- Makes a toy robot's arm click as it turns and stay where it is put: hanging, level and at least two places between.
- Datum: the shoulder axis, measured from the middle of the arm; mm.
- Arm axle: ABS, ending in an 8.4 square from 27.1 to 32.0, whose sides lie along and across the arm.
- Room: from a bearing face at 26.6 to the head at 33.5.
- Spring: a fixed plastic leaf straight below the axis, 5 wide, from 28 to 33, rate 8.6 N/mm. Its back is 9.45 from the axis. Its bump stands 2.5 above that back, with 45° flanks and a 0.5 tip radius.
- The arm weighs 28 g, about 40 from the axis.
- A child's fingers push at the cuff, 69 out, with 10 N at most.
- 300,000 a year, two per toy.

Two stops between hanging and level mean steps of 30°, so there are twelve notches. With a radius of 7.8 mm, the leaf bends 0.35 mm in a notch and 0.85 mm between notches. If it lets go at about 7 N, the arm holds 0.055 N m. Its own weight needs 0.011 N m, and a child needs less than 1 N at the cuff.

The notches are 0.7 mm deep, so that the bump's round tip sinks in 0.5 mm, and have the bump's 45° flanks, so the click is the same both ways. A notch faces the middle of each side of the square, so the arm rests hanging and level.

The hole is 8.7 mm square, for a free fit on the axle and a film of cement. Its corners fall between notches, where about 1.6 mm of wall is left. A 0.4 mm chamfer starts it on the square.

The wheel is 5.6 mm thick and stays inside the room. It is injection moulded in ABS, the axle's own plastic, so that solvent cement bonds the two.

CAD program (CadQuery, mm):

```python
"""Click wheel. Twelve notches, cemented on the square end of the arm's axle.
z runs along the shoulder axis, away from the arm; z = 0 is the face toward the arm, 27.1 from the arm's middle."""

import math
import cadquery as cq

DRAFT = 0.6
PLAY = 0.15
LEAD = 0.4
BUMP_R = 0.5
NOTCH = 0.5
FLANK = 45
CLICK_R = 7.8
CLICKS = 12
CLICK_WIDTH = 5.6
CLICK_KEY = 4.2


def tan(degrees):
    return math.tan(math.radians(degrees))


def wedge(flank, tip):
    """Half the width that a flank of this angle has 1 mm up, and the height at which it would end sharp over a round tip."""
    return 1 / tan(flank), tip + BUMP_R / math.cos(math.radians(flank)) - BUMP_R


def polar(radius, angle):
    return radius * math.cos(angle), radius * math.sin(angle)


spread, depth = wedge(FLANK, NOTCH)
root = CLICK_R - depth
lean = math.atan(spread)
# half the angle that a notch takes out of the rim
gap = lean - math.asin(root * math.sin(lean) / CLICK_R)
half = math.pi / CLICKS

profile = cq.Workplane("XY").moveTo(*polar(CLICK_R, gap - half))
for i in range(CLICKS):
    middle = 2 * half * i
    profile = (
        profile.threePointArc(polar(CLICK_R, middle), polar(CLICK_R, middle + half - gap))
        .lineTo(*polar(root, middle + half))
        .lineTo(*polar(CLICK_R, middle + half + gap))
    )
wheel = profile.close().extrude(CLICK_WIDTH, taper=DRAFT)

key = (
    cq.Workplane("XY")
    .transformed(rotate=(0, 0, 180 / CLICKS))
    .rect(2 * (CLICK_KEY + PLAY), 2 * (CLICK_KEY + PLAY))
    .extrude(CLICK_WIDTH, taper=DRAFT)
)

result = (
    wheel.cut(key)
    .faces("<Z")
    .edges()
    .filter(lambda e: e.Length() > 2 * CLICK_KEY)  # the sides of the square
    .chamfer(LEAD)
)
```
